A thin M12 x 1 locknut, 18 mm across flats and 6 mm high, sets the preload of two 6901 bearings on the 12 mm shoulder shaft of a wafer-handling arm. Without something in between, the nut would lie against the lower bearing, whose inner ring is only about 15.8 mm across and whose shield and outer ring stand still while the nut turns with the shaft. The shaft keeps its 12 mm diameter for 8 mm past the bearing's face, the last 0.7 mm of it chamfered down towards a 10 mm end, and the nut should keep all its thread; the part takes the nut's clamping force, in clean air, and 60 are made a year.

The nut is wider than the inner ring it has to press on, so the washer carries its force to that ring alone. An outside of 15 mm stays inside the ring's 15.8 mm and off the shield.

The shaft leaves 8 - 6 - 0.7 = 1.3 mm for it, if the nut is to keep its full thread. At 1 mm thick it fits and holds the nut clear of the shield. The bore is 12.1 mm, so it slips over the shaft.

It is turned from stainless 303 bar and parted off a little thick. The parting tool leaves its face burred and slightly dished, so the washer is deburred and lapped to 1 mm, with its faces parallel within 0.01 mm. They matter here because a tilted washer would tilt the preload.

The part in CadQuery (millimetres):

```python
"""Shoulder washer."""

import cadquery as cq

SHOULDER_BEARING = (12, 24, 6)
SHAFT_NECK_D = 15
SHAFT_WASHER_T = 1

bore = SHOULDER_BEARING[0]
outside = SHAFT_NECK_D
length = SHAFT_WASHER_T

result = (
    cq.Workplane("XY")
    .circle(outside / 2)
    .circle((bore + 0.1) / 2)
    .extrude(length)
)
```
